Please design the thumb stick for a small radio controller. Take the pivot of its two-axis module as the datum.

The module's lever is 4 mm in diameter with two flats 3 mm apart, free from 6.5 to 12 mm above the pivot. The module itself reaches 12.9 mm from the pivot. Over it sits a fixed spherical shell, 14.6 mm inside radius and 16 mm outside, centred on the pivot. The shell has a square window of 17.4 mm with 4.6 mm corner radii. The stick tilts 25° along each axis and 33° into a corner, and the window's edge is its stop. At no angle may one see or poke past it into the controller.

It has to stay on the lever without glue, and the thumb must not slip. Two go into each set, 400,000 a year.

A spherical skirt closes the window at every angle, so cap, stem and skirt become one ABS moulding with two slides. The skirt's outer radius is 14.2 mm, 0.4 mm inside the shell, and its wall is 1.1 mm, which clears the module.

It reaches 81° from the stem. Tilted 33°, its far rim still lies 48° from the vertical, while the window's corner ends at about 45° on the shell's inner face.

The stem is 4.9 mm thick, which gives the 25° swing against the window's edge. A hub inside the skirt holds a socket from 7 to 12 mm above the pivot. It has the lever's two flats and is 0.03 mm tighter than the lever, with a chamfered mouth to start it.

A tapered 2.2 mm core keeps the stem from being a thick lump. The cap is 12.4 mm across, with sixteen dimples for grip.

The model, in build123d:

```python
"""Stick. Skirt, stem and a cap with sixteen dimples; its origin is the pivot. The socket fits the module's 4 mm lever with flats at 3 mm."""

import math
from build123d import *

SKIRT_R, SKIRT_WALL, SKIRT_ANGLE = 14.2, 1.1, 81  # the rim stays under the fixed shell with the stick in a corner of its window
STEM_R, STEM_TOP, STEM_BORE = 2.45, 16.6, 2.2
CAP_R, CAP_RIM, CAP_TOP, DIMPLE_R = 6.2, 20.6, 23, 0.7
DIMPLE_RINGS = ((2.5, 5), (4.7, 10))
LEVER_D = 4
LEVER_FLATS = 3
LEVER_L = 12
LEVER_SEAT = 7


def tan(angle):
    return math.tan(math.radians(angle))


def post(diameter, z0, z1, draft=0.7, x=0.0, y=0.0):
    """A round post that has its diameter at z0 and narrows toward z1."""
    plane = Plane((x, y, z0), z_dir=(0, 0, z1 - z0))
    if not draft:
        return Solid.make_cylinder(diameter / 2, abs(z1 - z0), plane)
    return Solid.make_cone(diameter / 2, diameter / 2 - abs(z1 - z0) * tan(draft), abs(z1 - z0), plane)


def turned(*points):
    """A solid of revolution about z from (radius, z) corners; a third number rounds that corner."""
    with BuildPart() as solid:
        with BuildSketch(Plane.XZ) as section:
            Polygon(*[p[:2] for p in points], align=None)
            for r, z, edge in (p for p in points if len(p) == 3):
                fillet(section.vertices().sort_by_distance((r, z, 0))[0], edge)
        revolve(axis=Axis.Z)
    return solid.part


def lever_section(play=0.0):
    with BuildSketch() as section:
        Circle(LEVER_D / 2 + play)
        Rectangle(LEVER_FLATS + 2 * play, 2 * LEVER_D, mode=Mode.INTERSECT)
    return section.sketch


foot = SKIRT_R * math.cos(math.radians(SKIRT_ANGLE))
crown, root = (CAP_R - 0.5, CAP_RIM + 0.5), SKIRT_R - 0.8
sphere = (crown[0] ** 2 + (CAP_TOP - crown[1]) ** 2) / (2 * (CAP_TOP - crown[1]))
with BuildPart() as stick:
    Sphere(SKIRT_R)
    Sphere(SKIRT_R - SKIRT_WALL, mode=Mode.SUBTRACT)
    split(bisect_by=Plane.XY.offset(foot))
    with BuildSketch(Plane.XZ):
        with BuildLine():
            TangentArc((0, CAP_TOP), crown, tangent=(1, 0))
            TangentArc((CAP_R, CAP_RIM - 0.3), crown, tangent=(0, 1))
            TangentArc((CAP_R, CAP_RIM - 0.3), (CAP_R - 0.5, CAP_RIM - 0.95), tangent=(0, -1))
            ThreePointArc((CAP_R - 0.5, CAP_RIM - 0.95), (3.4, STEM_TOP + 1.8), (STEM_R, STEM_TOP))
            Polyline((STEM_R, STEM_TOP), (STEM_R, root), (0, root), (0, CAP_TOP))
        make_face()
    revolve(axis=Axis.Z)
    for ring, count in ((0, 1), *DIMPLE_RINGS):
        with Locations((0, 0, CAP_TOP - sphere + math.sqrt(sphere ** 2 - ring ** 2) + 0.05)):
            with PolarLocations(ring, count, 18):
                add(turned((0, -DIMPLE_R), (DIMPLE_R * 0.6, -DIMPLE_R, 0.3), (DIMPLE_R + 0.15, 0.8), (0, 0.8)), mode=Mode.SUBTRACT)

    # hub, socket with its lead-in, and the core in the stem
    add(post(LEVER_D + 2.2, root, LEVER_SEAT, 1))
    extrude(Pos(0, 0, LEVER_SEAT - 1) * lever_section(-0.015), amount=LEVER_L - LEVER_SEAT + 1, mode=Mode.SUBTRACT)
    add(post(LEVER_D + 0.7, LEVER_SEAT - 0.1, LEVER_SEAT + 0.9, 45), mode=Mode.SUBTRACT)
    add(post(STEM_BORE, LEVER_L - 0.1, CAP_RIM, 1), mode=Mode.SUBTRACT)

result = stick.part
```
